One shaft tilts both cameras on our vehicle's sensor head. Positions are along the shaft from the head's middle, right positive.

- Servo at the right: its output face is at +5 and looks left, 36 mm in diameter, with four M3 threads on a 27 mm circle. Its hollow bore is 17 mm, and the shaft goes in from the left.
- Bearings 6802, 15 mm bore, from 39 to 44 on both sides.
- Seal lips for 15 mm between 50 and 56 on both sides.
- Camera hubs: 12 mm bores beyond ±63, room to ±78, set screws at ±69. Both cameras must look the same way.
- Each camera has a 2.5 mm coaxial cable, whose plug passes a 6 mm hole. Both cables come in from a loop left of the servo.

Servo peak torque is 8 N m. Rain reaches the ends. Thirty a year.

Seal lips run on the shaft in the wet, so I turn it from 303 stainless, which needs no coating on its fits and cuts freely.

Diameters fall from the middle outward, so that everything slides on: a 36 mm flange, 16.5 mm through the servo's bore, 15 mm for bearings and seals, and 12 mm for the cameras. The 16.5 mm part ends at ±39 and so gives both bearings their shoulders. The flange, 5 mm thick, lies against the servo's face with four 3.4 mm holes.

A flat 5 mm from the axis on each end takes the set screw. Both are milled facing the same way, which lines up the cameras.

A 7 mm bore runs right through for the cables. They enter by a slot, 6 × 26 mm, in one side of the wall left of the flange. The thinnest wall is 1.5 mm, under a flat: with all 8 N m on one camera its shear is about 8 N m / (2 × 70 mm² × 1.5 mm) = 38 MPa.

The part in CadQuery (millimetres):

```python
"""Tilt shaft. z runs to the right from the shaft's left end, which lies 77 mm left of the head's middle. The flats face +x, the cable slot -y."""

import cadquery as cq

CLEAR = {3: 3.4, 4: 4.5, 5: 5.5, 6: 6.6, 8: 9, 10: 11, 12: 13}  # ISO 273
BEARINGS = {"6208": (40, 80, 18), "6008": (40, 68, 15), "6207": (35, 72, 17), "6204": (20, 47, 14), "6802": (15, 24, 5), "6816": (80, 100, 10)}  # ISO 15: bore, outside, width
SERVO_LENGTH = 28
HORN_D = 36
HORN_PROUD = 3
HORN_SCREWS = (27, 4)  # bolt circle, count
TABLE_WEB = 5
CHEEK_X = 36
CHEEK_T = 8
TILT_SHAFT_X, TILT_END_D, TILT_FLAT, TILT_BORE, TILT_SLOT = (63, 77), 12, 5, 7, (-19, 26, 6)

K6 = 0.01
TILT_RING = BEARINGS["6802"]
HORN_X = CHEEK_X - SERVO_LENGTH - HORN_PROUD
JOURNAL_X = CHEEK_X + CHEEK_T - TILT_RING[2]
EDGE = 0.3


def turned(diameter, start, end):
    """A cylinder between two stations from the head's middle, chamfered at both ends."""
    return (
        cq.Workplane("XY", origin=(0, 0, TILT_SHAFT_X[1] + start))
        .circle(diameter / 2)
        .extrude(end - start)
        .edges("<Z or >Z")
        .chamfer(EDGE)
    )


head = (
    turned(HORN_D, HORN_X - TABLE_WEB, HORN_X)
    .faces(">Z")
    .workplane(origin=(0, 0, 0))
    .polarArray(HORN_SCREWS[0] / 2, 45, 360, HORN_SCREWS[1])
    .hole(CLEAR[3])
)

shaft = (
    turned(TILT_END_D - 0.04, -TILT_SHAFT_X[1], TILT_SHAFT_X[1])
    .union(turned(TILT_RING[0] + K6, -TILT_SHAFT_X[0], TILT_SHAFT_X[0]))
    .union(turned(16.5, -JOURNAL_X, JOURNAL_X))
    .union(head)
    .faces(">Z")
    .workplane(origin=(0, 0, 0))
    .hole(TILT_BORE)
)

end = TILT_SHAFT_X[1] - TILT_SHAFT_X[0]
flats = (
    cq.Workplane("XY")
    .pushPoints([(TILT_FLAT + 1, 0, -1), (TILT_FLAT + 1, 0, sum(TILT_SHAFT_X) + 1)])
    .box(2, TILT_END_D, end, centered=(True, True, False))
)
slot = (
    cq.Workplane("XZ", origin=(0, 0, TILT_SHAFT_X[1] + TILT_SLOT[0]))
    .slot2D(*TILT_SLOT[1:], angle=90)
    .extrude(HORN_D)
)

result = shaft.cut(flats).cut(slot)
```
